What leaves the gearmotor of our toy truck is a plain cross axle, 4.8 mm over arms 1.8 mm thick, which the user pushes in from the front and pulls out again. This part holds that axle and turns it from the last planetary stage.

Depths are from the motor's front face. The axle enters 7.9 mm. The cover has a plain bearing from the face to 8.0 mm deep, whose bore widens from 8.07 mm at the front to about 8.24 mm at the back. Three planets turn between 9.8 and 12.4 mm deep, on an 8.25 mm radius, with 2.68 mm bores. The gear that drives them ends at 9.8 mm. Round them, the ring gear leaves a 27.4 mm opening. From 9.2 mm deep forward, blocks in the cover leave only 23.2 mm.

Torque is 0.21 N m at the current limit, with 20 N of side load, at up to 260 rpm. It runs dry. The yearly need is 60,000.

The planets push on three pins at 8.25 mm radius, so 0.21 N m is about 8.5 N a pin. On a 2.5 mm pin with the load 1.45 mm from its root, that bends it at 8 MPa. Acetal carries this easily and also runs dry in the cover, so pins, disc and socket are one moulding.

The disc is 1.5 mm thick and lies from 8.15 to 9.65 mm deep. That keeps it 0.15 mm from both the bearing and the planets.

The socket is a journal, 8 mm across at the disc. Its draft narrows it towards the front, as the bearing's bore does. The cross hole ends 8.0 mm deep, 0.1 mm beyond the axle's end. It narrows from 4.9 mm at the mouth to 4.72 mm at the bottom, so the axle starts easily and is gripped near its end.

The floor of the hole stops the axle. Were the hole open through the disc, the axle could be pushed 1.9 mm beyond its 7.9 mm and rub on the gear that drives the planets, which turns much faster; and with the axle out, grit could fall through to the gears. The floor is 1.65 mm thick, hardly thicker than the disc, so there is no thick plug behind the axle.

The part in OpenSCAD (millimetres):

```openscad
// Motor output. Carrier of the slow stage, with the cross socket that takes an axle.

$fn = 96;
eps = 0.01;

DRAFT = 0.6;  // degrees
SLOPE = tan(DRAFT);
CROSS_HOLE = 4.72;  // grips the tips of an axle's arms
CROSS_HOLE_ARM = 1.84;
SOCKET = 8;
FINE_MODULE = 0.5;
SUN_TEETH = 9;
PLANET_TEETH = 24;
PLANETS = 3;
PLANET_ORBIT = FINE_MODULE * (SUN_TEETH + PLANET_TEETH) / 2;
PLANET_PIN = 2.5;
PLANET_FACE = 2.6;
STAGE_Z = [-16.8, -12.4];  // underside of the fast and of the slow planets
CARRIER_DISC = 1.5;
AXLE_STOP = -8;  // floor of the cross hole; keeps the axle and grit off the gears

// A round boss or core with draft, d across at its wide end.
// root sinks it straight into the body that it stands on.
module tapered(d, wide_at, narrow_at, root = 0) {
    foot = wide_at - sign(narrow_at - wide_at) * root;
    tip = d / 2 - SLOPE * abs(wide_at - narrow_at);
    rotate_extrude()
        polygon(root == 0
            ? [[0, wide_at], [d / 2, wide_at], [tip, narrow_at], [0, narrow_at]]
            : [[0, foot], [d / 2, foot], [d / 2, wide_at], [tip, narrow_at], [0, narrow_at]]);
}

// A cross hole along z, narrowing from its mouth.
module cross_core(mouth, end) {
    grow = 2 * SLOPE * abs(mouth - end);
    wide = (CROSS_HOLE_ARM + grow) / 2;
    narrow = CROSS_HOLE_ARM / 2;
    intersection() {
        tapered(CROSS_HOLE + grow, mouth, end);
        union()
            for (a = [0, 90])
                rotate([90, 0, a])
                    linear_extrude(CROSS_HOLE + grow + 1, center = true)
                        polygon([[-narrow, end], [narrow, end], [wide, mouth], [-wide, mouth]]);
    }
}

// A disc over the planets that stand on z = under, with their pins.
module carrier(under, d) {
    disc = under + PLANET_FACE + 0.15;
    tapered(d, disc, disc + CARRIER_DISC);
    for (i = [0 : PLANETS - 1])
        rotate([0, 0, i * 360 / PLANETS])
            translate([PLANET_ORBIT, 0, 0])
                tapered(PLANET_PIN, disc, under, root = CARRIER_DISC / 2);
}

disc = STAGE_Z[1] + PLANET_FACE + 0.15;
difference() {
    union() {
        carrier(STAGE_Z[1], 2 * PLANET_ORBIT + 5);
        tapered(SOCKET, disc + CARRIER_DISC, -0.1, root = CARRIER_DISC / 2);
    }
    cross_core(-0.1 + eps, AXLE_STOP);
}
```
